The driven wheel of a robotic mower is plastic, and its gearmotor's shaft is too thin to turn it directly. This part passes the torque between them.

- Datum: its inner end, which lies on a steel spacer ring of 12 x 15 mm. The wheel's web lies on its outer end, 24 mm further out.
- Shaft: 10 mm in diameter with two flats 8.2 mm apart, at full section up to 22 mm from the datum. An M8 nut beyond the web clamps web, hub and spacer.
- Wheel: glass-filled polypropylene. Its socket will follow this part's outline from 2 mm to 24 mm, inside a 30 mm circle. Peak pressure on the plastic: 10 MPa.
- Torque: 5 N m rated, 10 N m peak, both ways.
- Wet grass and fertiliser.
- 40,000 a year.

The shaft's two flats are small. Each is 5.7 mm wide, and at 10 N m the pressure at their edges reaches 3 x 10,000 / (2 x 22 x 2.86²) = 83 MPa. Steel bears that and polypropylene does not, so the hub has to be metal and has to spread the load.

A hexagon 24 mm across flats does so. Bearing over 22 mm, its six faces press on the wheel with about 7 MPa, under the 10 allowed, and it fits the 30 mm circle. Its corners have a 2 mm radius, so they do not notch the plastic.

The section is the same over all 24 mm. That suits pressing and sintering: a core rod forms the bore with its flats, and nothing has to be broached at 40,000 a year. Stainless powder needs no coating against fertiliser. The bore is 0.08 mm larger than the shaft, so the hub slides on by hand and the nut takes up the end play.

The part in CadQuery (millimetres):

```python
"""Wheel hub. Z runs outward along the axle; the datum, the hub's inner end, lies at Z = 198."""

import math
import cadquery as cq

SHAFT_D = 12
HUB_Y = 198
HUB_AF = 24
WEB_Y = 222
SEAT_D = 10
SEAT_AF = 8.2

hub_bore = (
    cq.Workplane("XY", origin=(0, 0, HUB_Y))
    .circle(SEAT_D / 2 + 0.04)
    .extrude(WEB_Y - HUB_Y)
    .intersect(
        cq.Workplane("XY", origin=(0, 0, HUB_Y))
        .rect(SEAT_AF + 0.08, SHAFT_D)
        .extrude(WEB_Y - HUB_Y)
    )
)

hub = (
    cq.Workplane("XY", origin=(0, 0, HUB_Y))
    .polygon(6, 2 * HUB_AF / math.sqrt(3))
    .extrude(WEB_Y - HUB_Y)
    .edges("|Z")
    .fillet(2)
    .cut(hub_bore)
)

result = hub
```
